- Job: close the right flank of a travelling pipetting arm, and part of its top and underside.
- Datum: x outward from the side edges of the arm's two bulkheads, y to the rear, z up from the bench.
- Bulkhead edges at y -44 to -36 and 482 to 492, with M4 threads at (y -40, z 640) and (487, 695).
- The nose hood's open end needs closing: corners (-64, 418), (-64, 620), (-50, 685). It covers top and underside forward of y -24.
- A window (upper front corner R15) and a lower panel fill the flank below z 519 from y 208, and below z 528 from y 485 to 520. A guide plate behind them has its face at x 0, from y 196 to 512 and from z 420 up to z 538; its edges are square.
- Tower covers begin at y 545 and z 720. Fixed parts reach z 578 behind y 520.
- Inside, the head passes at up to z 680. Racks rise through the top inward of x -81; tip blocks hang inward of x -71.
- 200 a year.

One folded sheet can close the flank and both edges. Aluminium 5052-H32, 1.5 mm thick, bends without cracking at an inside radius of one thickness. It is laser-cut, folded and powder coated.

The front edge follows the nose hood and closes its end. Its lower corner is rounded to 3 mm, the outside radius of the hood's bend. A square corner would stand 1.2 mm out past that bend, on an arm that moves above the user's hands. The lower edge steps round window and panel, and lies on the guide plate above them. Seams to the tower covers are 0.3 mm at the rear and 2 mm above.

The top flange reaches 64 mm inward, 17 mm short of the racks. Its underside, at z 683.5, clears the head by 3.5 mm. The bottom flange reaches 56 mm, 15 mm short of the tip blocks, and ends at y 194, 2 mm ahead of the guide plate. If it ran on to the window at y 208, the plate's square lower edge would stand 0.3 mm into the bend's inside radius, and keep the flank from lying flat. Between y 196 and the window the flank itself runs down flat to z 418. Small notches relieve the ends of the bends. At the rear the lower edge stands at z 581, 3 mm over the fixed parts. Two 4.5 mm holes take the M4 screws.

The model, in OpenSCAD:

```openscad
/* Right arm cover. */

$fn = 96;

CLEAR = 4.5;  // M4 clearance hole
SEAM = 0.3;
SHEET = 1.5;
HOOD_TOP = 578;
ARM_HALF = 99;
ARM_Z = [418, 685];
ARM_REAR = 520;
NOSE_Y = -64;
NOSE_TOP = -50;
NOSE_KNEE = 620;
NOSE_SEAM = -24;
STEP_Y = 482;
STEP_Z = 718;
SLOT_HALF = 35;
TOWER_Y = [545, 690];
TOWER_Z = [HOOD_TOP + 3, 885];  // no finger fits under the tower
FRONT_WALL = [-44, -36];
REAR_WALL = [STEP_Y, STEP_Y + 10];
COVER_SCREWS = [[(FRONT_WALL[0] + FRONT_WALL[1]) / 2, 640], [(REAR_WALL[0] + REAR_WALL[1]) / 2, 695]];
WINDOW_Y = [208, 292, 485];
WINDOW_Z = [458, 519];
WINDOW_R = 15;
SKIRT_TOP = 528;
GUIDE_Y = [196, 512];  // the bottom bend ends short of the guide plate's square edge

side = 1;

low = ARM_Z[0];
high = ARM_Z[1];
out = side * SHEET;
reach = -side * (ARM_HALF - SLOT_HALF);
bend = 2 * SHEET;

function xy(p) = [p[0], p[1]];
function unit(v) = v / norm(v);

// The arc of radius r that rounds corner p between its neighbours a and b.
function arc(a, p, b, r) =
    let (
        u = unit(a - p),
        v = unit(b - p),
        angle = acos(u * v),
        centre = p + unit(u + v) * r / sin(angle / 2),
        first = p + u * r / tan(angle / 2) - centre,
        start = atan2(first[1], first[0]),
        sweep = sign(cross(p - a, b - p)) * (180 - angle),
        steps = ceil($fn * abs(sweep) / 360)
    )
    [for (i = [0:steps]) centre + r * [cos(start + sweep * i / steps), sin(start + sweep * i / steps)]];

// A face through corners [a, b] or [a, b, radius].
module outline(points) {
    n = len(points);
    polygon([
        for (i = [0:n - 1])
            let (p = points[i])
            each len(p) > 2
                ? arc(xy(points[(i + n - 1) % n]), xy(p), xy(points[(i + 1) % n]), p[2])
                : [p]
    ]);
}

module circles(points, d) {
    for (p = points)
        translate(p) circle(d = d);
}

// A strip whose outer face runs through three [x, z] points, bent square at an inside radius of one thickness, and drawn out from y towards the front.
module folded(y, points, t, width) {
    a = points[0];
    b = points[1];
    c = points[2];
    m = t * unit(c - b);
    n = t * unit(a - b);
    inner = b + m + n;
    translate([0, y, 0])
        rotate([90, 0, 0])
            linear_extrude(width)
                outline([a, [b[0], b[1], 2 * t], c, c + n, [inner[0], inner[1], t], a + m]);
}

module plate() {
    difference() {
        outline([
            [NOSE_Y, low, 3],
            [NOSE_SEAM - 2, low],
            [NOSE_SEAM - 2, low + bend + 1],
            [NOSE_SEAM, low + bend + 1],
            [NOSE_SEAM, low + bend],
            [GUIDE_Y[0] - 2, low + bend],
            [GUIDE_Y[0] - 2, low + bend + 1],
            [GUIDE_Y[0], low + bend + 1],
            [GUIDE_Y[0], low],
            [WINDOW_Y[0], low],
            [WINDOW_Y[0], WINDOW_Z[1], WINDOW_R],
            [WINDOW_Y[2], WINDOW_Z[1]],
            [WINDOW_Y[2], SKIRT_TOP],
            [ARM_REAR, SKIRT_TOP],
            [ARM_REAR, TOWER_Z[0]],
            [TOWER_Y[0] - SEAM, TOWER_Z[0]],
            [TOWER_Y[0] - SEAM, STEP_Z],
            [STEP_Y, STEP_Z],
            [STEP_Y, high - bend - 1],
            [STEP_Y - 2, high - bend - 1],
            [STEP_Y - 2, high - bend],
            [NOSE_SEAM, high - bend],
            [NOSE_SEAM, high - bend - 1],
            [NOSE_SEAM - 2, high - bend - 1],
            [NOSE_SEAM - 2, high],
            [NOSE_TOP, high, 3],
            [NOSE_Y, NOSE_KNEE]
        ]);
        circles(COVER_SCREWS, CLEAR);
    }
}

union() {
    translate([min(0, out), 0, 0])
        rotate([90, 0, 90])
            linear_extrude(SHEET)
                plate();
    folded(STEP_Y - 2, [[out, high - 10], [out, high], [reach, high]], SHEET, STEP_Y - 2 - NOSE_SEAM);
    folded(GUIDE_Y[0] - 2, [[out, low + 10], [out, low], [reach + side * 8, low]], SHEET, GUIDE_Y[0] - 2 - NOSE_SEAM);
}
```
